Design the moving body of a magnetically driven air slide. Measure from the driving tube's axis and the body's mid-length.
- Two 12 mm guide rods run 38 mm above and below the axis. Each takes two ball bushes, 21 mm outside and 30 mm long, rated 410 N.
- A magnet sleeve, 28 mm outside and 77.8 mm long, must float freely round the tube.
- Covers 2 mm thick close both ends, with M3 screws on the axis's vertical line at ±21.
- A lifting unit's plate bolts on 22 mm in front, by M5 at x ±24, z ±49. About 1 kg hangs there, centred 41 mm in front.
- A fixed plate stands 18 mm behind the axis.
- Reed switches 64 mm below the axis and 12 mm behind it need a 6 x 3 mm magnet.
- Travel is 180 mm between faces 275 mm apart. A halfway stop pushes the lifting unit's plate with 157 N along x, 29 mm in front. 20 a year.

Travel leaves 95 mm for body and covers. I take 78 mm, which is the sleeve's length plus a little play, with a bush at each end of each rod's bore. The bushes' centres are then 48 mm apart. In each bore a separate spacer tube, 18 mm long and 20.8 mm outside, with a 16 mm hole for the rod, stands between the two bushes; it and the covers keep them at the ends.

It is a 6061 block, 38 x 116 mm in section. All three bores go straight through in one set-up, so they stay parallel: 21 mm for the bushes, 28.5 mm for the sleeve, which can then follow the tube while the rods do the guiding. The halfway stop's push loads the bushes with 157 N x 29 mm over 48 mm, or 95 N, shared by two rods.

The back lies 16 mm behind the axis, 2 mm clear of the fixed plate. That leaves 1.75 mm of wall behind the sleeve, which carries nothing there. The front wall is 7.75 mm, and the M5 threads stand above and below the rods' axes, 9 mm deep. A 3 mm pocket underneath takes the switch magnet.

CAD program (CadQuery, mm):

```python
"""Carriage."""

import cadquery as cq

PITCH = {2: 0.4, 3: 0.5, 4: 0.7, 5: 0.8, 6: 1, 8: 1.25, 10: 1.5}
TAP_DRILL = {2: 1.6, 3: 2.5, 4: 3.3, 5: 4.2, 6: 5, 8: 6.8, 10: 8.5}
LEAD_IN = 0.5
ROD_Z = 38
BLOCK_H = 116
CARRIAGE_L = 78
CARRIAGE_FRONT = -22
CARRIAGE_BACK = 16
COVER_BOLT_Z = 21
BUSH_D = 21
SLEEVE_D = 28
MAGNET_D = 6.1
MAGNET_T = 3
LIFT_PLATE_BOLTS = [(x, z) for x in (-24, 24) for z in (-49, 49)]


def tapped(body, face, points, m, depth):
    """A blind thread, with its core hole two pitches deeper."""
    for d, deep in ((m, depth), (TAP_DRILL[m], depth + 2 * PITCH[m])):
        body = body.faces(face).workplane(origin=(0, 0, 0)).pushPoints(points).hole(d, deep)
    return body


def make_carriage():
    carriage = cq.Workplane("XY").box(CARRIAGE_L, CARRIAGE_BACK - CARRIAGE_FRONT, BLOCK_H)
    carriage = carriage.translate((0, (CARRIAGE_FRONT + CARRIAGE_BACK) / 2, 0))

    bores = (
        cq.Workplane("YZ")
        .pushPoints([(0, -ROD_Z), (0, ROD_Z)])
        .circle(BUSH_D / 2)
        .extrude(CARRIAGE_L / 2, both=True)
    )
    # the magnet sleeve floats on the tube
    sleeve_bore = cq.Workplane("YZ").circle((SLEEVE_D + 0.5) / 2).extrude(CARRIAGE_L / 2, both=True)
    carriage = carriage.cut(bores).cut(sleeve_bore)
    carriage = carriage.faces("<X or >X").edges("%CIRCLE").chamfer(LEAD_IN)

    for end in ("<X", ">X"):
        carriage = tapped(carriage, end, [(0, -COVER_BOLT_Z), (0, COVER_BOLT_Z)], 3, 7)
    carriage = tapped(carriage, "<Y", LIFT_PLATE_BOLTS, 5, 9)
    return (
        carriage.faces("<Z")
        .workplane(origin=(0, CARRIAGE_BACK - 5, -BLOCK_H / 2))
        .hole(MAGNET_D, MAGNET_T)
    )


result = make_carriage()
```
